Each rotor arm of a spraying drone is an open tube. Its outer end has to be closed against mist while cables, and on two of the four arms a liquid pipe, come out through it.

- Tube: 50 mm outside, 46 mm bore, cut square.
- Pipe: a 12 mm round neck parallel to the tube, 12 mm below its axis. The plug must steady it.
- Cables: two bundles, one leaving to each side above the pipe. Each has two 10 AWG leads and a signal cable; one may also hold a 3.5 mm cable.
- Cable edges must not chafe under rotor vibration.
- It may not stand out more than 4 mm beyond the tube's end, and is pushed in by hand.
- Quantity: 120,000 a year.

A soft part can seal the bore, grip the pipe and spare the cables at once, so this is a single EPDM moulding, which stands weather and wet.

A 2.5 mm disc covers the tube's end out to its full 50 mm and stops the plug from sliding in. Behind it a thin skirt reaches 7 mm into the bore. It is 46.6 mm across at its root, 0.6 mm over the bore, and tapers at the tip so that it starts by hand. The skirt is hollow, which lets it give.

The pipe's hole is 11.6 mm for a 12 mm neck, so the rubber holds it. Two 16 mm holes, 11 mm to each side and 5 mm above the axis, pass the cable bundles with 6 mm of rubber between them.

The cables alone would leave about 140 of each hole's 200 mm² open to mist. So closed-cell foam tape, 10 mm wide, is wound between and round them until each bundle is about 18 mm thick, and the 16 mm hole squeezes it. The tape ends level with the plug's outer face, so nothing stands out further than the disc's 2.5 mm.

On the two arms without a pipe, its hole would leave another 106 mm² open. Their plugs, 60,000 a year, are moulded without it: half of the mould's cavities have no core pin there. A separate stopper would be one more piece to fit, and could shake out of so thin a disc.

The model, in build123d:

```python
"""Tube plug."""

from functools import cache
from math import radians, tan
from build123d import *

ARM_D, ARM_WALL = 50, 2
Z = Vector(0, 0, 1)
ADD = Mode.ADD
CUT = Mode.SUBTRACT


def outline(plane, points, r=0):
    """A sketch through corners (x, y) or (x, y, radius); r rounds those that have no radius of their own."""
    with BuildSketch(plane) as sketch:
        turn = sum(a[0] * b[1] - b[0] * a[1] for a, b in zip(points, points[1:] + points[:1]))
        Polygon(*[p[:2] for p in (points if turn > 0 else points[::-1])], align=None)
        for p in points:
            if radius := (p[2] if len(p) > 2 else r):
                fillet(sketch.vertices().sort_by_distance((*p[:2], 0))[0], radius)
    return sketch.sketch


def boss(at, d, height, way=Z, taper=0, mode=ADD):
    """A round boss that stands on a point."""
    top = d / 2 - height * tan(radians(taper))
    with BuildPart() as body:
        foot = (Align.CENTER, Align.CENTER, Align.MIN)
        Cone(d / 2, top, height, align=foot) if taper else Cylinder(d / 2, height, align=foot)
    add(Plane(at, z_dir=way).location * body.part, mode=mode)


def hole(at, d, depth, way=-Z, taper=0):
    boss(at, d, depth, way, taper, CUT)


def turned(profile, at=(0, 0, 0), way=Z, mode=ADD):
    """A body of revolution through corners (radius, height)."""
    with BuildPart() as body:
        revolve(outline(Plane.XZ, profile), Axis.Z)
    add(Plane(at, z_dir=way).location * body.part, mode=mode)


TAIL_THREAD = 12
U_HOLE, WIRE_HOLES = (0, -12), [(11, 5), (-11, 5)]  # in the tube's plug; foam tape round the cables fills the wire holes


@cache
def make_tube_plug(piped=True):
    """Closes the tube's outer end and leads wires and pipe out; z along the tube. Arms without a pipe take the plug that isn't piped."""
    bore = ARM_D / 2 - ARM_WALL
    with BuildPart() as plug:
        turned([(0, 0), (bore - 2, 0), (bore - 1.8, -7), (bore - 0.5, -7), (bore + 0.2, -6), (bore + 0.3, 0), (ARM_D / 2, 0), (ARM_D / 2 - 0.2, 2.5), (0, 2.5)])
        if piped:
            hole((*U_HOLE, 3), TAIL_THREAD - 0.4, 4)
        for x, y in WIRE_HOLES:
            hole((x, y, 3), 16, 4, taper=2)
    return plug.part


result = make_tube_plug()
```
